In a robot's forearm, a servo motor hangs through an opening in the floor of a shallow bay and drives the wrist by a toothed belt above that floor. Design the plate that carries the motor on the floor.

Datum: the motor's axis in its middle position; x points along the forearm to the wrist.
- Opening: x from -36 to 44, y ±32.
- Bay: its side walls stand at y = -33 and, up to x = 30, at y = 33; from there the second closes in to 28 at x = 67.
- M4 threads in the floor: (-46, ±17), (54, 13) and (54, -21).
- Motor: 60 square, flange level with the floor, spigot 50 × 3, four holes for M5 on a 70 circle.
- The pulley's hub begins 14 above the floor. The belt leaves 12° from x, toward -y.
- To lay and tension the belt, the motor must move about 2 either way.

Belt pull is about 80 N. 100 a year.

Fourteen millimetres under the pulley have to hold the plate and the heads of its screws. With a plate of 6 and M4 heads of 4, that leaves 4 clear.

At 6 thick, the motor's M5 threads are only 1.2 diameters long. That is fine in steel and short in aluminium, so the plate is S235, zinc plated. The laser cuts outline, slots and middle hole, and only the four M5 threads are left to drill and tap.

The four slots are 4.5 wide and let the plate slide 2 either way along x. The belt runs 12° off that line, so its centres change by 4 × cos 12° = 3.9 in all. The 60 mm motor still clears the opening at both ends of the slots.

The belt's tension places the motor, so its spigot needs no fit: the middle hole is a plain 50.4. The outline, 122 × 62, follows the screws, with its wrist end set lower like the threads there, and keeps 2 clear of the bay's walls.

The model, in CadQuery:

```python
"""J5 motor plate, drawn in the forearm's axes: the motor's axis stands at x = 419.9, y = 46.8, and the bay's floor lies at z = 64."""

import math
import cadquery as cq

FOREARM = 640  # J3 to the wrist centre, along J4
CLEARANCE = 4.5  # M4

# AC servo motor 200 W, 60 frame
SPIGOT = 50
CIRCLE = 70
SCREW = 5

BELT_PITCH = 5
PULLEY_TEETH = 30
J5_BELT = 600  # pitch length
J5_CENTRES = (J5_BELT - BELT_PITCH * PULLEY_TEETH) / 2
BAY_FLOOR = 64
J5_SLOPE = 12  # degrees from the forearm's axis to the belt
J5_MOTOR_AT = (
    FOREARM - J5_CENTRES * math.cos(math.radians(J5_SLOPE)),
    J5_CENTRES * math.sin(math.radians(J5_SLOPE)),
    BAY_FLOOR,
)
MOTOR_PLATE_THICK = 6
MOTOR_PLATE_SCREWS = [(x, y - drop) for x, drop in ((-46, 0), (54, 4)) for y in (-17, 17)]
OUTLINE = [(60, -25), (60, 17), (26, 26), (-52, 24), (-52, -24), (26, -26)]  # centres of the corners
CORNER = 5

result = (
    cq.Workplane("XY")
    .polyline(OUTLINE)
    .close()
    .offset2D(CORNER, "arc")
    .extrude(MOTOR_PLATE_THICK)
    .faces(">Z")
    .workplane(origin=(0, 0, 0))
    .hole(SPIGOT + 0.4)
    .polarArray(CIRCLE / 2, 45, 360, 4)
    .hole(SCREW)
    .pushPoints(MOTOR_PLATE_SCREWS)
    .slot2D(4 + CLEARANCE, CLEARANCE)  # slots tension the belt
    .cutThruAll()
    .translate(J5_MOTOR_AT)
)
```
